- Sits round a hoist's chain between a fixed face and a loose striker. At the end of travel the striker tips a limit switch's rocker, and the spring takes the run-on while the brake sets.
- Chain through the middle: 37 mm wide.
- Fixed face: forged in two halves, it falls away by 5° on either side of their joint, which runs through the chain's middle; that is up to 2 mm under the spring.
- Striker: spigot 41.8 mm across and 12 long, which centres the spring; the narrower of the two strikers is 51 mm wide, and the spring should not stick out past it.
- The rocker needs about 15 N, and the spring should give no more than a few millimetres for that.
- Run-on: up to 40 mm at 100 mm/s.
- If the switch fails, the spring is pressed solid, with up to 48 kN on the load side and 77 kN on the slack side, and must survive.
- Free length at most 115 mm, as it costs headroom.
- Two a hoist, 6,000 a year; wet and dusty.

Spigot and striker leave little choice across: an outside of 51 mm with 4.5 mm wire gives an inside of 42, which slips over the spigot and clears the chain by 2.5 mm a side.

Eight working coils give 80,000 x 4.5⁴ / (8 x 46.5³ x 8) = 5.1 N/mm. The rocker's 15 N then costs 3 mm. At a free length of 97 mm the coils can close by 54 mm, more than the 40 of run-on.

Pressed solid, the spring carries about 275 N, and the wire sees some 410 MPa with the curvature counted, which spring steel takes without setting. Any greater force passes from coil to coil; whether they stand 77 kN without damage is to be tested.

One closed coil at each end, ground flat, lets the spring stand square on a flat face, so that the striker meets the rocker level. The grinding has to go deep: with only 0.5 mm off, the flat goes round a tenth of a turn, and half a turn on, the wire stands 1.9 mm clear. So each end loses 3.5 mm, which gives a flat round three quarters of a turn and leaves the wire's tip 1 mm thick. On a face that falls away from its joint even this spring rocks, so the designer of the forged halves is asked to mill them flat under the spring, 2 mm deep. The spring is coiled from wire and painted black.

The part in CadQuery (millimetres):

```python
"""Buffer spring. Its end coils are closed and ground."""

import cadquery as cq

BUFFER_D = 51
BUFFER_WIRE = 4.5
BUFFER_L = 97
BUFFER_COILS = 8
BUFFER_GRIND = 3.5  # off each end, for a flat round three quarters of a turn
BUFFER_PITCHES = [BUFFER_WIRE + 0.2, *[(BUFFER_L - 3 * BUFFER_WIRE + 2 * BUFFER_GRIND - 0.4) / BUFFER_COILS] * BUFFER_COILS, BUFFER_WIRE + 0.2]

FAR = 400  # width of the box that trims the ends, well past the spring

r = (BUFFER_D - BUFFER_WIRE) / 2
spring = cq.Workplane("XY")
for k, pitch in enumerate(BUFFER_PITCHES):
    z = BUFFER_WIRE / 2 - BUFFER_GRIND + sum(BUFFER_PITCHES[:k])
    path = cq.Wire.makeHelix(pitch, pitch, r, center=cq.Vector(0, 0, z))
    coil = cq.Workplane("XZ").moveTo(r, z).circle(BUFFER_WIRE / 2).sweep(path, isFrenet=True)
    spring = spring.union(coil)

result = spring.intersect(
    cq.Workplane("XY").box(FAR, FAR, BUFFER_L, centered=(True, True, False))
)
```
